- Locks a filler in a server's drive bay, and frees it when a finger pushes it right.
- Datum: the filler's front face, centreline and mid-height.
- Bay wall at x = -38.15, with a window 4 to 13 mm deep, 8.5 mm high and 5.5 mm into the wall. Its front edge pulls with 30 N. On the way in, the bay's edge must push the latch back with at most 15 N.
- PC-ABS housing, 11.2 mm high inside, closed at the rear, 16.8 mm deep, by 0.05 mm steel sheet lying on a PC-ABS wall. Its left wall stops the slider at x = -35.9, and a cross wall at x = -1.6. The left wall has two 2.7 mm slots at z = ±2.8, and rails behind them with crests 3.85 mm deep.
- A fixed 3 mm stud crosses front to rear at x = -33.
- Finger notch from x = -28 to -9.2; the front wall right of it is 1.8 mm thick.
- Spring: 4.1 mm inside, 8 mm deep, seated at x = -0.8, with a 2.5 mm high slot beyond. It gives 1.6 N at 12.7 mm and 4.1 N at 7.3 mm.
- 200,000 a year; two side slides at most.

Friction decides the material. The barb's rear ramp lies 40 degrees from the way in, and would jam at a friction near 0.47 on ramp and guide. Acetal, at 0.2 to 0.3, needs 7 to 12 N.

The barb reaches x = -42.8, and a 5.4 mm stroke brings it inside the housing. Its front is square for the first 1.6 mm outside, so a pull cannot cam it back. The 30 N passes through the head and the thin steel into the plastic wall behind them.

The barb is forked into two 1.9 mm prongs, because the stud stands in its way. Shoes 10.8 mm high guide the head and stop it against the left wall. A flat bar, 2.2 mm high, joins it to the button and leaves the notch open for air.

The button is hollow and holds the spring on an 11.5 mm peg. The peg's 0.4 mm chamfer leads it into the slot. A 1 mm lip at the button's front keeps the finger on.

It is injection moulded and parted at mid-height, with one slide for the fork and one for the spring's pocket.

The model, in CadQuery:

```python
"""Latch slider."""

from math import radians, tan
import cadquery as cq

WEB_Y = 16.8
DRAFT, FINE_DRAFT = 1, 0.5
SLOPE = tan(radians(DRAFT))
PLAY = 0.25
THIN_FACE_T = 1.8
ROOM_W = 72.2
ROOM_R = 0.5
GUIDE_Y = 3.85  # crest of the two rails on which the barb slides
SEAT_DEPTH = 0.8
STROKE = 5.4
BUTTON_X, BUTTON_H, BUTTON_WALL = (-15, -7), 10.7, 1.5
BUTTON_Y = (THIN_FACE_T + PLAY, WEB_Y - PLAY)
BUTTON_LIP = (1, 1.5)
SKID_X, SKID_H = -10.5, 0.7  # the button's back runs on a skid, clear of its gate
BAR_T, BAR_Y, BAR_X, BAR_KNEE_X = 2.2, (8.8, 13), -30, -25.5
BARB_X, BARB_Y, BARB_LAND, BARB_H, PRONG = -42.8, 5.6, 0.5, 7.5, 1.9
RELIEF_ANGLE, RAMP_ANGLE = 25, 40  # the barb's front, from the width; its rear, from the way in
HOLD_Y = GUIDE_Y + PLAY  # square face at the barb's root, which takes the pull
HEAD_X, FORK_X = -29.2, -31
SHOE_X, SHOE_T, SHOE_H = -ROOM_W / 2 + (WEB_Y - HOLD_Y) * SLOPE, 1.5, 10.8
STOP_X = BUTTON_X[1] + STROKE  # face of the wall that stops the button
SPRING_Y = 8
SPRING_X = (BUTTON_X[0] + BUTTON_WALL, STOP_X + SEAT_DEPTH)
PEG_W, PEG_T, PEG_L = 3.7, 1.8, 11.5
PEG_CHAMFER = 0.4  # leads the peg through the spring's end coil and into the seat's slot

front, rear = BUTTON_Y
left, right = BUTTON_X
back = rear - SKID_H
hold_x = BARB_X + (BARB_Y - HOLD_Y) / tan(radians(RELIEF_ANGLE))
ramp_y = BARB_Y + BARB_LAND + (SHOE_X - BARB_X) / tan(radians(RAMP_ANGLE))

# Button with its lip and skid
lip_x, lip_y = left - BUTTON_LIP[0], front + BUTTON_LIP[1]
button = (
    cq.Workplane("XY")
    .polyline([(lip_x, front), (right, front), (right, rear), (SKID_X, rear), (SKID_X - SKID_H, back), (left, back),
               (left, lip_y), (lip_x, lip_y)])
    .close()
    .extrude(BUTTON_H / 2, taper=DRAFT)
)

# Barb, whose ramp runs on into the housing's wall, with the shoes that guide it and stop it
barb = (
    cq.Workplane("XY")
    .polyline([(BARB_X, BARB_Y), (hold_x, HOLD_Y), (HEAD_X, HOLD_Y), (HEAD_X, rear), (SHOE_X, rear), (SHOE_X, ramp_y),
               (BARB_X, BARB_Y + BARB_LAND)])
    .close()
    .extrude(BARB_H / 2, taper=DRAFT)
)
shoe = (
    cq.Workplane("XY", origin=(SHOE_X, HOLD_Y, 0))
    .rect(SHOE_T, rear - HOLD_Y, centered=False)
    .extrude(SHOE_H / 2, taper=DRAFT)
)

# Cranked bar
bar = (
    cq.Workplane("XY")
    .polyline([(BAR_X, BAR_Y[0] - BAR_KNEE_X + BAR_X), (BAR_KNEE_X, BAR_Y[0]), (right, BAR_Y[0]), (right, BAR_Y[1]),
               (BAR_X, BAR_Y[1])])
    .close()
    .extrude(BAR_T / 2)
)
slider = button.union(barb).union(shoe).union(bar).mirror("XY", union=True)

# Fork, round the left stud
fork = (
    cq.Workplane("YZ", origin=(BARB_X, WEB_Y / 2, 0))
    .rect(WEB_Y + 2 * PRONG, BARB_H - 2 * PRONG)
    .extrude(FORK_X - BARB_X, taper=FINE_DRAFT)
)

# Spring pocket, and a flat peg that guides the spring up to its last coil
pocket = (
    cq.Workplane("ZY", origin=(right, (front + back) / 2, 0))
    .placeSketch(
        cq.Sketch()
        .rect(BUTTON_H - 2 * BUTTON_WALL, back - front - 2 * BUTTON_WALL)
        .vertices()
        .fillet(2 * ROOM_R)
    )
    .extrude(right - SPRING_X[0], taper=DRAFT)
)
peg = (
    cq.Workplane("YZ", origin=(SPRING_X[0], SPRING_Y, 0))
    .slot2D(PEG_W, PEG_T)
    .extrude(PEG_L, taper=FINE_DRAFT)
)
slider = slider.cut(fork).cut(pocket).union(peg)

result = slider.faces(">X").edges().chamfer(PEG_CHAMFER)
```
